A delivery robot carries a warning lamp on a thin mast at one upper edge of its box. This part holds the mast where it leaves the roof. Twenty a year; it should match the white box.

Datum: the flat roof's plane and the box's side plane. The edge between them is rounded to 36 mm, and the mast's axis stands 25 mm in from the side, so it comes up through the curve. The skin is 3 mm plastic. The mast is a 16 mm tube that rises 488 mm above the roof; its 3 mm wall has an M3 thread 45 mm above the roof. It continues down through the skin to a metal ceiling 50 mm below, whose 16.5 mm hole steadies its end. The lamp's middle is about 515 mm above the roof.

Allow for a careless 30 N push at the lamp. Rain must not collect round the mast, and the tube must not turn or lift out.

The seat is half flat and half curved, and it goes under a round upright socket. Printing in PA12 makes that in one piece, with the underside cut to the box's own shape, so it needs no packing and glues over its whole area.

The socket rises 60 mm. With the ceiling's hole the mast is held over 110 mm, so a 30 N push gives about 125 N at the ceiling and 155 N at the socket's top. Where the 22 mm socket meets its base, 50 mm lower, that is 7.8 N·m, or about 11 MPa in a ring with a 16.3 mm bore. Nylon takes that.

The base is 42 × 54 mm and 10 mm high above the roof. Two tapping screws come up from inside; both lie inboard, where the roof is still flat and their heads seat squarely. A small flat pad on the socket takes an M3 screw, which stops the mast turning or lifting. The tube is bedded in polyurethane sealant, which fills the 0.15 mm gap round it; left open, the gap would hold rain and lead it through the skin.

The part in CadQuery (millimetres):

```python
"""Mast foot, in the box's coordinates: the flat roof's plane is z = 820, the box's side plane x = 240, and y runs along the box."""

import cadquery as cq

CLEAR = {3: 3.4, 4: 4.5, 5: 5.5, 6: 6.6, 8: 9}
TAPPING_PILOT = 2.3
WALL = 3
BOX_X, BOX_Z, ROOF_Z, SHOULDER_R = 240, 405, 820, 36
MAST_AT = (215, 10)
MAST_D = 16
MAST_Z = 764
MAST_TOP = 1308
MAST_SCREWS, MAST_SCREW_Z = [(198, -8), (198, 28)], 865


def at_y(y):
    """The plane across y; its sketch has x and z, and it looks toward -y."""
    return cq.Workplane("XZ", origin=(0, y, 0))


def at_z(z):
    return cq.Workplane("XY", origin=(0, 0, z))


def arch(y, length):
    """The box's section, run along y and centred on it."""
    return (
        cq.Workplane("XY", origin=(0, y, BOX_Z))
        .box(2 * BOX_X, length, ROOF_Z - BOX_Z, centered=(True, True, False))
        .edges("|Y and >Z")
        .fillet(SHOULDER_R)
    )


x, y = MAST_AT
foot = at_z(ROOF_Z - 14).center(x - 3, y).rect(42, 54).extrude(24).edges("|Z").fillet(5)
foot = foot.union(at_z(ROOF_Z).center(x, y).circle((MAST_D + 6) / 2).extrude(60))
foot = foot.cut(arch(y, 80))
foot = foot.cut(at_z(MAST_Z).center(x, y).circle((MAST_D + 0.3) / 2).extrude(MAST_TOP - MAST_Z))
foot = foot.cut(at_z(ROOF_Z).pushPoints(MAST_SCREWS).circle(TAPPING_PILOT / 2).extrude(8))

seat = at_y(y - MAST_D / 2 - WALL).center(x, MAST_SCREW_Z)
foot = foot.union(seat.circle(7 / 2).extrude(-2))
foot = foot.cut(seat.circle(CLEAR[3] / 2).extrude(-2 * WALL))

result = foot
```
